- Fixed outer gear of a small planetary stage, between the motor and lead screw of a gripper.
- Three bronze planets run inside it: 24 teeth, module 0.5, 20° pressure angle, 3.8 mm wide, with their centres 11.25 mm from the axis.
- It sits in an aluminium housing, in a 46 mm H7 bore. A flat roof and a thrust plate leave 4.1 mm between them.
- Four 2 mm dowels stand 3.9 mm down from the roof, at (±13.6, ±15.6) mm from the axis.
- The reaction torque is 0.45 N m at most, in both directions.
- Greased, shut in, and never adjusted. Yearly need: 500.

The planets' pitch radius is 6 mm, so the ring's is 11.25 + 6 = 17.25 mm, which at module 0.5 means 69 teeth. The load is light: 0.45 N m over three planets is 0.45 / 0.01725 / 3 = 8.7 N a tooth. I use 42CrMo4 because steel runs well against bronze planets.

The blank is turned from tube and the teeth are broached straight through, so nothing may close the bore at either end. At 4 mm thick it has 0.1 mm of end play.

The 45.92 mm outside centres the ring in its bore. The dowels only have to stop it turning, so their holes are 2.2 mm and don't fight the bore for position. About 1.7 mm of steel remains between each hole and the tooth roots, and 1.2 mm outside it. Both rims have 0.5 mm chamfers.

CAD program (build123d, mm):

```python
"""Ring gear."""

import math
from build123d import *

RUN = 0.04  # play of a running fit
GEAR_SEAT_D = 46
MODULE = 0.5
SUN_TEETH = 21
PLANET_TEETH = 24
BACKLASH = 0.05
RING_TEETH = SUN_TEETH + 2 * PLANET_TEETH
RING_W = 4
RING_DOWEL_HOLE = 2.2
FRAME_DOWEL_AT = (13.6, 15.6)


def polar(radius, angle):
    return Vector(radius, 0).rotate(Axis.Z, angle)


FRAME_DOWELS = [(x * FRAME_DOWEL_AT[0], y * FRAME_DOWEL_AT[1]) for y in (-1, 1) for x in (1, -1)]


def outline(corners, plane=Plane.XY):
    """A face through corners (x, y), (x, y, radius) or (x, y, -chamfer)."""
    if sum(a[0] * b[1] - a[1] * b[0] for a, b in zip(corners, corners[1:] + corners[:1])) < 0:
        corners = corners[::-1]
    points, ends = [Vector(corner[0], corner[1]) for corner in corners], []
    for k, (point, corner) in enumerate(zip(points, corners)):
        size = corner[2] if len(corner) > 2 else 0
        back, on = (points[k - 1] - point).normalized(), (points[(k + 1) % len(points)] - point).normalized()
        half = math.radians(back.get_angle(on)) / 2
        cut = size / math.tan(half) if size > 0 else -size
        crown = point + (back + on).normalized() * size * (1 / math.sin(half) - 1) if size > 0 else None
        ends.append((point + back * cut, crown, point + on * cut))
    edges = []
    for (start, crown, end), (following, _, _) in zip(ends, ends[1:] + ends[:1]):
        if crown is not None:
            edges.append(Edge.make_three_point_arc(start, crown, end))
        elif (end - start).length > 1e-6:
            edges.append(Edge.make_line(start, end))
        if (following - end).length > 1e-6:
            edges.append(Edge.make_line(end, following))
    return plane * Face(Wire(edges))


def gear_points(teeth, inner=False):
    """Involute teeth of 20 degrees, one on +X; for an inner gear, its gaps."""
    pitch_r = MODULE * teeth / 2
    base_r = pitch_r * math.cos(math.radians(20))
    low, high = (pitch_r - MODULE, pitch_r + 1.25 * MODULE) if inner else (pitch_r - 1.25 * MODULE, pitch_r + MODULE)
    involute = lambda r: math.tan(a := math.acos(min(base_r / r, 1))) - a
    half = lambda r: math.degrees((math.pi * MODULE / 2 + (BACKLASH if inner else -BACKLASH)) / (2 * pitch_r) + involute(pitch_r) - involute(r))
    radii = sorted({low, max(low, base_r), pitch_r, pitch_r + MODULE / 2, high})
    flank = [(r, -half(r)) for r in radii] + [(r, half(r)) for r in reversed(radii)]
    return [tuple(polar(r, 360 * k / teeth + angle))[:2] for k in range(teeth) for r, angle in flank]


with BuildPart() as ring:
    Cylinder((GEAR_SEAT_D - 2 * RUN) / 2, RING_W, align=(Align.CENTER, Align.CENTER, Align.MIN))
    chamfer(ring.edges().filter_by(GeomType.CIRCLE), 0.5)
    extrude(outline(gear_points(RING_TEETH, inner=True)), RING_W, mode=Mode.SUBTRACT)
    with Locations(*FRAME_DOWELS):
        Hole(RING_DOWEL_HOLE / 2)

result = ring.part
```
